Aramid yarn and jacket of a 3 mm optical cord have to be locked to a zinc anchor so that a 90 N pull never reaches the fibres. From the anchor's shoulder, backward, its barbed stem is 3.6 mm in diameter for 4.5 mm, tapers over 1 mm, and goes on as a 2.5 mm spigot inside the jacket until 8 mm. The part waits on the cord until the yarn has been laid over the stem. Once fixed, it must go into a rubber boot with a bore of 4.35 mm over the stem and 3.85 mm over the jacket. The yearly quantity is 200,000.

Yarn and jacket differ in diameter, yet one deformable ring can grip both. It is sawn from soft copper tube, 4.6 mm outside with a 0.35 mm wall. The 3.9 mm bore slips over the jacket and leaves 0.15 mm a side for yarn on the stem.

The ring is 8 mm long, so it covers stem and spigot completely. Two diameters are crimped in place: 4.35 mm over the yarn and stem, and 3.85 mm over the jacket and spigot, joined by a 1 mm taper that follows the anchor. Both suit the boot's bore.

The front grip carries the pull through the yarn. The rear one holds the jacket against the spigot, which keeps the squeeze off the fibres. Copper takes this shape without springing back much. The grip at 90 N has to be tested.

The model, in CadQuery:

```python
"""Crimp ring."""

import cadquery as cq

CORD_D = 3
STEM_X0 = -12.5
STEM_X1 = -8
STEM_D = 3.6
SPIGOT_X = -16
RING_L = STEM_X1 - SPIGOT_X
RING_D = 4.35
RING_TAIL_D = 3.85
RING_STEP = 1


def turned(profile):
    """A solid about the cord's axis, from points (x, diameter)."""
    points = [(profile[0][0], 0), *[(x, d / 2) for x, d in profile], (profile[-1][0], 0)]
    return cq.Workplane("XY").polyline(points).close().revolve(360, (0, 0, 0), (1, 0, 0))


# As crimped: in front on yarn and stem, behind on jacket and spigot
step = STEM_X0 - STEM_X1
ring, bore = (
    turned([(-RING_L, tail), (step - RING_STEP, tail), (step, d), (0, d)])
    for tail, d in ((RING_TAIL_D, RING_D), (CORD_D, STEM_D))
)

result = ring.cut(bore)
```
